An air-cooled engine sits under a mower's hood and draws its air from above. The lid over it needs a top and two sides, which join a front plate and a rear plate.

Datum: the hinge axis, across the front; x rearward, z up, widths centred.

- Front plate: top edge 266 mm wide at x 91, z 58; foot 388 mm wide at x 81, z 0.
- Rear plate: top edge 332 mm wide at x 630, z 89; foot 439 mm wide at x 663, z 43.
- The engine rises to z = -26.
- At least 40% of the top must be open; no opening wider than 25 mm.
- Swung open by hand through 160 degrees; carries only its own weight.
- Rain, sun and vibration.
- 300 a year.

Nearly half the top has to be holes, and such a sheet is limp by itself. So top and sides are one piece of 1.5 mm DC01: the two long folds stiffen the top, and there is no seam along them.

The top carries 203 hexagons, 20.8 mm across flats, in staggered rows. They open 47% of it and leave at least 6 mm of steel between neighbours. The pattern stays clear of the folds, so the bends run true.

Each side has 19 upright slots of 44 × 14 mm, which add air where the top can't.

The sides slope outward from the top's edges to the feet of the end plates. They stop short of the rear plate's foot. The blank is laser-cut and its edges are brushed, because hands lift the lid. Then it is folded, welded to the end plates and powder-coated.

The part in build123d (millimetres):

```python
"""Lid. Honeycomb top and slotted sides. x runs rearward, z up; the hinge axis lies at x = 122, z = 576.8."""

import math
from build123d import *
from build123d.topology import SkipClean

SKIN = 1.5
NOSE_LEAN, LEDGE_RISE, ROOF_RISE, ROOF_FALL, PANEL_FALL = (math.tan(math.radians(a)) for a in (5.5, 11, 2, 16.5, 5.8))
ROOF_X = 250
ROOF_Z = 619
ROOF_END = 732
LID_FRONT, LID_REAR, LID_FOOT = (213, 133, 635), (752, 166, 666), (203, 194, 577)
LID_TAIL_X = 785


def roof_z(x):
    """Height of the hood's roof at x, which sets the rear plate's foot: it rises gently, then falls to the rear."""
    return ROOF_Z + (min(x, ROOF_END) - ROOF_X) * ROOF_RISE - max(x - ROOF_END, 0) * ROOF_FALL


def on(facet, x=None, y=None, z=None):
    """The point in the plane of a facet's first three corners that has the two given coordinates."""
    a, b, c = (Vector(p[:3]) for p in facet[:3])
    normal, known = (b - a).cross(c - a), (x, y, z)
    rest = normal.dot(a) - sum(n * v for n, v in zip(normal, known) if v is not None)
    return tuple(rest / n if v is None else v for n, v in zip(normal, known))


def flip(*points):
    """The same points on the machine's other side."""
    return [(p[0], -p[1], *p[2:]) for p in points]


def both(*points):
    """A symmetric outline from its right half; it begins with the edge that crosses the middle."""
    return [*flip(points[0]), *points, *flip(*points[:0:-1])]


def facet_plane(facet, out, origin=None, x_dir=None):
    a, b, c = (Vector(p[:3]) for p in facet[:3])
    normal = (b - a).cross(c - a).normalized()
    return Plane(a if origin is None else Vector(origin), x_dir or b - a, normal if normal.dot(Vector(out)) > 0 else -normal)


def polar(r, degrees, centre=(0, 0)):
    return centre[0] + r * math.cos(math.radians(degrees)), centre[1] + r * math.sin(math.radians(degrees))


LID_SIDE = (LID_FRONT, LID_REAR, LID_FOOT)
LID_TAIL = on(LID_SIDE, LID_TAIL_X, z=roof_z(LID_TAIL_X))


def outline(*corners):
    """A face through corners (x, y) or (x, y, radius)."""
    face = Face(Wire.make_polygon([c[:2] for c in corners]))
    for x, y, radius in (c for c in corners if len(c) > 2):
        face = face.fillet_2d(radius, [face.vertices().sort_by_distance((x, y, 0))[0]])
    return face if face.normal_at().Z > 0 else -face


def folded(t, out, *facets, radius=None):
    """Sheet t thick, folded from flat facets. A facet lists corners (x, y, z) or (x, y, z, radius) on one face of the sheet, and the metal of the first lies toward out.
    Each further facet begins with its fold line, which lies on an edge of an earlier one. Flanges that meet in a corner keep a small gap."""
    radius, gap = radius or t, 0.2
    rims = [[Vector(p[:3]) for p in facet] for facet in facets]
    edges = [list(zip(rim, rim[1:] + rim[:1])) for rim in rims]
    winding = [sum((a.cross(b) for a, b in rim), Vector()).normalized() for rim in edges]
    inward = [[w.cross(b - a).normalized() for a, b in rim] for w, rim in zip(winding, edges)]
    along = lambda e, f: all((p - e[0]).cross((e[1] - e[0]).normalized()).length < 0.01 for p in f) and ((f[0] + f[1]) / 2 - e[0]).dot((f[0] + f[1]) / 2 - e[1]) < 0
    setback = [[gap * any(along(e, f) or along(f, e) for other in edges if other is not rim for f in other) for e in rim] for rim in edges]
    normals, folds = [winding[0] * math.copysign(1, winding[0].dot(Vector(out)))], []
    for child in range(1, len(facets)):
        parent, k = next((i, k) for i in range(child) for k, e in enumerate(edges[i]) if along(e, edges[child][0]))
        ahead, normal = -inward[parent][k], normals[parent]
        angle, way = math.acos(ahead.dot(inward[child][0])), math.copysign(1, normal.dot(inward[child][0]))
        normals.append(normal * math.cos(angle) - ahead * way * math.sin(angle))
        reach = radius + t * (way > 0)
        setback[parent][k] = setback[child][0] = reach * math.tan(angle / 2)
        folds.append((parent, k, child, angle, normal * way * reach))
    for rim, ways, backs in zip(rims, inward, setback):
        for k in range(len(rim)):
            cos = ways[k - 1].dot(ways[k])
            rim[k] = rim[k] + (ways[k - 1] * (backs[k - 1] - cos * backs[k]) + ways[k] * (backs[k] - cos * backs[k - 1])) / (1 - cos * cos)
    with BuildPart() as sheet:
        for facet, rim, normal in zip(facets, rims, normals):
            face = Face(Wire.make_polygon(rim))
            for corner, point in zip(facet, rim):
                if len(corner) > 3:
                    face = face.fillet_2d(corner[3], [face.vertices().sort_by_distance(point)[0]])
            extrude(face, t, dir=normal)
        for parent, k, child, angle, to_axis in folds:
            a, b = rims[parent][k], rims[parent][(k + 1) % len(rims[parent])]
            line = (b - a).normalized()
            low, high = sorted((p - a).dot(line) for p in rims[child][:2])
            a, b, up = a + line * max(low, 0), a + line * min(high, (b - a).length), normals[parent] * t
            add(Solid.revolve(Face(Wire.make_polygon([a, b, b + up, a + up])), math.degrees(angle), Axis(a + to_axis, to_axis.cross(inward[parent][k]))))
    return sheet.part


side = [LID_FRONT, LID_REAR, on(LID_SIDE, LID_TAIL[0] - (LID_TAIL[0] - LID_REAR[0]) / 6, z=LID_TAIL[2] + (LID_REAR[2] - LID_TAIL[2]) / 6), LID_FOOT]
top, rise = both(LID_FRONT, LID_REAR), Vector(LID_REAR[0] - LID_FRONT[0], 0, LID_REAR[2] - LID_FRONT[2])
half = lambda u: LID_FRONT[1] + (LID_REAR[1] - LID_FRONT[1]) * u / rise.length
cell = Solid.extrude(Pos(0, 0, -1) * outline(*[polar(12, 60 * k) for k in range(6)]), (0, 0, 4))
with BuildPart() as lid:
    add(folded(SKIN, (0, 0, 1), top, side, flip(*side)))
    for s, facet in ((1, side), (-1, flip(*side))):
        with BuildSketch(facet_plane(facet, (0, s, 1))):
            with Locations(*[(24 + 27.6 * k, s * (35 - k / 4)) for k in range(19)]):
                SlotOverall(44, 14, rotation=90)
        extrude(amount=SKIN, mode=Mode.SUBTRACT)
    with SkipClean(), Locations(facet_plane(top, (0, 0, 1), (LID_FRONT[0], 0, LID_FRONT[2]), rise)):
        with Locations(*[(u, v) for row in range(21) for k in range(-6, 7) if abs(v := 27 * (k + row % 2 / 2)) + 19 < half(u := 21 + 24.9 * row)]):
            add(cell, mode=Mode.SUBTRACT)

result = lid.part
```
